- Holds a turning vial tray at a fixed distance from a swinging turret.
- Datum: turret axis; x right, y back, mm.
- Turret housing: 55.7 spigot at the datum; four M5 screws pass on a 35.5 radius at 45°, 135°, 225° and 315°.
- Tray axle: 8 mm spigot at (−204, 0), held by a screw from below.
- Two M4 tray rests, set by height: (−84.2, 0) and (−105.9, −68.7).
- M3 screws: belt cover at (−159, ±13) and (−105, 0); sensor at (−258, 6.5) and (−250, 6.5).
- Screw heads 8 across and 3.1 high, under the chassis above, need room at (−53.3, ±22).
- Support: a plate below as far as x = −76, or −190 behind y = 28, and a rubber foot at (−230, 0).
- Load: tray and vials 12 N, needle foot 14 N.
- Indoors; 600 a year.

Turret and tray have to keep their 204 mm, so one flat piece carries both bores. I cut it from 4.76 mm 6061-T6 by laser; the axle's bore and the threaded holes are then drilled in a jig.

Leaving out the help of the plate's rear strip, the free span runs from x = −76 to the rubber foot, 154 mm. With all 26 N at its middle, the moment is 26 × 154 / 4 = 1,000 N mm. The arm is about 60 mm wide there after its holes, which gives 4.4 MPa and a sag near 0.05 mm. Stiffness is no worry.

The arm is 72 mm wide at the turret and tapers to 44 mm beyond the axle. A small lobe reaches forward to the outlying tray rest, so the whole arm needn't be wider. Two 9 mm holes swallow the chassis screw heads, and the 4.76 mm thickness is deeper than they are high.

The model, in CadQuery:

```python
"""Tray arm."""

from math import cos, radians, sin
import cadquery as cq

CLEAR = {2.5: 2.9, 3: 3.4, 4: 4.5, 5: 5.5}


def polar(r, angle):
    return (r * cos(radians(angle)), r * sin(radians(angle)))


def ring_of(r, *angles):
    return [polar(r, a) for a in angles]


tray_x = -204
wall = 2.4
lead_in = 0.4
arm_t = 4.76
tongue_half = 76
arm_half, arm_end_half, arm_right, arm_left = 36, 22, 40, -268
tray_motor_x = -53.3
motor_posts = [(0, -22), (0, 22)]
guard_spots = [(-159, -13), (-159, 13), (-105, 0)]
housing_spigot_d = 56
housing_screws = ring_of(35.5, 45, 135, 225, 315)
sensor_pitch = 8
angle_sensor_reach = 6.5
dish_r = 121
tray_rests = [(tray_x + x, y) for x, y in ring_of(dish_r - wall / 2, -35, 0)]  # under the rim, along the needle's arc: the empty tray bears 20 N there before it tips
axle_spigot = (8, 4)
tray_flag_r = 50


def sensor_holes(x, y):
    return [(x + s * sensor_pitch / 2, y) for s in (-1, 1)]


tray_sensor = (tray_x - tray_flag_r, 0)
tray_sensor_screws = sensor_holes(tray_sensor[0], angle_sensor_reach)
tray_motor_posts = [(tray_motor_x + x, y) for x, y in motor_posts]


def fitted(body, points, d):
    """Holes for pins, bushes and bearings, with a lead-in."""
    return body.pushPoints(points).cskHole(d, d + 2 * lead_in, 90)


def outline(points):
    """A closed outline; a third number rounds that corner."""
    corners = [p[:2] for p in points]
    sketch = cq.Sketch().polygon(corners + corners[:1])
    for x, y, *r in points:
        if r:
            corner = cq.selectors.NearestToPointSelector((x, y, 0))
            sketch = sketch.vertices(corner).fillet(r[0]).reset()
    return sketch


def make_tray_arm():
    """Sets the tray's axle at its distance from the turret's housing."""
    (x, y), lobe = tray_rests[0], 6.5
    rear = [(arm_right, arm_half, 8), (-tongue_half, arm_half, 20), (arm_left, arm_end_half, 8)]
    front = [(arm_left, -arm_end_half, 8), (x - 5 * lobe, -arm_half, 8), (x - lobe, y - lobe, 6), (x + lobe, y - lobe, 6), (-tongue_half, -arm_half, 8), (arm_right, -arm_half, 8)]
    arm = cq.Workplane("XY").placeSketch(outline(rear + front)).extrude(arm_t)
    arm = arm.faces(">Z").workplane(origin=(0, 0, 0))
    arm = arm.pushPoints(tray_rests).hole(4)
    arm = arm.pushPoints([(0, 0)]).hole(housing_spigot_d)
    arm = fitted(arm, [(tray_x, 0)], axle_spigot[0])
    return (
        arm.pushPoints(housing_screws).hole(CLEAR[5])
        .pushPoints(tray_sensor_screws + guard_spots).hole(3)
        .pushPoints(tray_motor_posts).hole(9)
    )


result = make_tray_arm()
```
